This part carries one driven wheel's axle on the side of a mower's sealed chassis, and holds the gear motor. Datum: the chassis's mounting face on the axle's line, z outward.

- Chassis: a flat ring, 51 to 59 mm across, to be sealed against water jets. Four bosses with 3.1 mm holes, 10 deep, on a 36 mm radius, at 45° to the vertical. The recess is 80 wide and reaches 40 above the axle.
- Gear motor, inside: a 27.8 mm spigot, 2 high, and four M3 threads on a 21 mm radius, upright and level. Its screws go in from outside, each with a nylon sealing washer under its head, 7 mm across and 0.5 thick.
- Ball bearings 28 x 8 at z = 3 to 11 and 22 to 30; a shaft seal 28 x 7 at 32 to 39.
- The turning wheel hub begins at z = 41.
- Loads: 380 N across the axle at z = 55; 7 N m from the motor.
- 40,000 a year.

Everything hangs on a sleeve that stands out from a flange. The load bends the sleeve's root with 380 × 51 = 19,400 N mm. With a wall of about 3.4 mm there, that is 8 MPa, easy for glass-filled polyamide.

The bearings sit in 27.92 mm bores, a press fit of 0.08, on either side of a shoulder from z = 11 to 22. The outer bore also takes the seal. It is deep, so it is moulded with draft and then bored straight; otherwise the bearing would grip at one end only. The sleeve ends at 39.5, 1.5 mm short of the hub.

The flange is 4 mm thick, stiffened by a raised ring and short ribs. Four ears take 3.9 mm screws into the chassis; at a radius of 36 the torque puts 49 N on each. A groove 1.55 mm deep holds a 53 x 2 O-ring, squeezed by 0.45 against the chassis's ring. The gear motor's screws pass through the flange inside that O-ring, so their holes rely on the nylon washers to keep water out.

The part in build123d (millimetres):

```python
"""Drive housing."""

import math
from build123d import *

DRAFT = math.tan(math.radians(1))
CLEAR = 4.4
PRESS = 0.08
GEARBOX_SCREW = 21
DRIVE_SCREW, O_RING, O_RING_GROOVE, HOUSING_R, HOUSING_L = 36, (53, 2), 1.55, 35.4, 39.5
WHEEL_BEARING = (12, 28, 8)
BEARING_Z = (3, 22)
UP, DOWN = Vector(0, 0, 1), Vector(0, 0, -1)


def circle_of(radius, count, start=0, at=(0, 0)):
    turns = [math.radians(start + 360 * k / count) for k in range(count)]
    return [(at[0] + radius * math.cos(t), at[1] + radius * math.sin(t)) for t in turns]


def outline(corners, grow=0, z=0):
    """A wire through counter-clockwise corners (x, y, radius), grown outward."""
    spots, bends = [Vector(c[0], c[1], z) for c in corners], []
    for k, spot in enumerate(spots):
        a, b = (spot - spots[k - 1]).normalized(), (spots[(k + 1) % len(spots)] - spot).normalized()
        turn, out = math.atan2(a.cross(b).Z, a.dot(b)), (a + b).normalized().cross(UP)
        spot, side = spot + out * (grow / math.cos(turn / 2)), math.copysign(1, turn)
        radius = max(corners[k][2] + side * grow, 0.3) if corners[k][2] else 0
        reach = radius * math.tan(abs(turn) / 2)
        bends.append((spot - a * reach, spot - out * (side * radius * (1 / math.cos(turn / 2) - 1)), spot + b * reach, radius))
    edges = []
    for k, (start, middle, end, radius) in enumerate(bends):
        edges += [Edge.make_line(bends[k - 1][2], start)] + ([Edge.make_three_point_arc(start, middle, end)] if radius else [])
    return Wire(edges)


def prism(corners, root, tip, grow=0, draft=DRAFT):
    """An outline drawn from height root to height tip, narrowing by its draft."""
    return Solid.make_loft([outline(corners, grow, root), outline(corners, grow - draft * abs(tip - root), tip)], ruled=True)


def boss(at, root, tip, d, draft=DRAFT):
    """A round boss or cored hole, d across at its tip and wider at its root."""
    plane = Plane((at[0], at[1], root), x_dir=(1, 0, 0), z_dir=UP if tip > root else DOWN)
    length = abs(tip - root)
    return Solid.make_cone(d / 2 + draft * length, d / 2, length, plane) if draft else Solid.make_cylinder(d / 2, length, plane)


def bore(at, z0, z1, d):
    return boss(at, z0, z1, d, 0)


def rib(a, b, root, tip, thick=1.6):
    """A drafted rib between two points of the plan."""
    a, b = Vector(a[0], a[1]), Vector(b[0], b[1])
    side, lean = (b - a).normalized().cross(UP) * (thick / 2), DRAFT * 0.6
    return prism([(p.X, p.Y, 0) for p in (a + side, b + side, b - side, a - side)], root, tip, lean * abs(tip - root), lean)


def section(points):
    """The half section (radius, z) of a round piece."""
    return Face(Wire.make_polygon([(r, 0, z) for r, z in points]))


DRIVE_SCREWS = circle_of(DRIVE_SCREW, 4, 45)
GEARBOX_SCREWS = circle_of(GEARBOX_SCREW, 4)

race, ring = (WHEEL_BEARING[1] - PRESS) / 2, (O_RING[0] + O_RING[1]) / 2
shoulder = BEARING_Z[0] + WHEEL_BEARING[2]
with BuildPart() as housing:
    revolve(section([(race + 0.6, 0), (ring - 1.3, 0), (ring - 1.3, O_RING_GROOVE), (ring + 1.3, O_RING_GROOVE), (ring + 1.3, 0), (HOUSING_R, 0), (HOUSING_R - 0.1, 4), (29.8, 4), (29.6, 16), (27.2, 16), (27, 4),
                     (race + 3.4, 4), (race + 2.8, HOUSING_L), (race + 0.6, HOUSING_L), (race, HOUSING_L - 1), (race, BEARING_Z[1]), (race - 1.4, BEARING_Z[1]),
                     (race - 1.6, shoulder), (race, shoulder), (race, BEARING_Z[0] + 0.6), (race + 0.1, 1)]), Axis.Z)
    add([boss(p, 0, 4, 10) for p in DRIVE_SCREWS])
    add([rib(*(circle_of(r, 1, turn)[0] for r in (28.5, 34.8)), 3, 15.5, 2) for turn in range(0, 360, 15) if turn % 90 not in (30, 45, 60)]
        + [rib(*(circle_of(r, 1, turn)[0] for r in (race + 2, 28)), 3, 15, 2) for turn in range(45, 360, 90)])
    add([bore(p, -1, 5, CLEAR) for p in DRIVE_SCREWS] + [bore(p, -1, 5, 3.4) for p in GEARBOX_SCREWS], mode=Mode.SUBTRACT)

result = housing.part
```
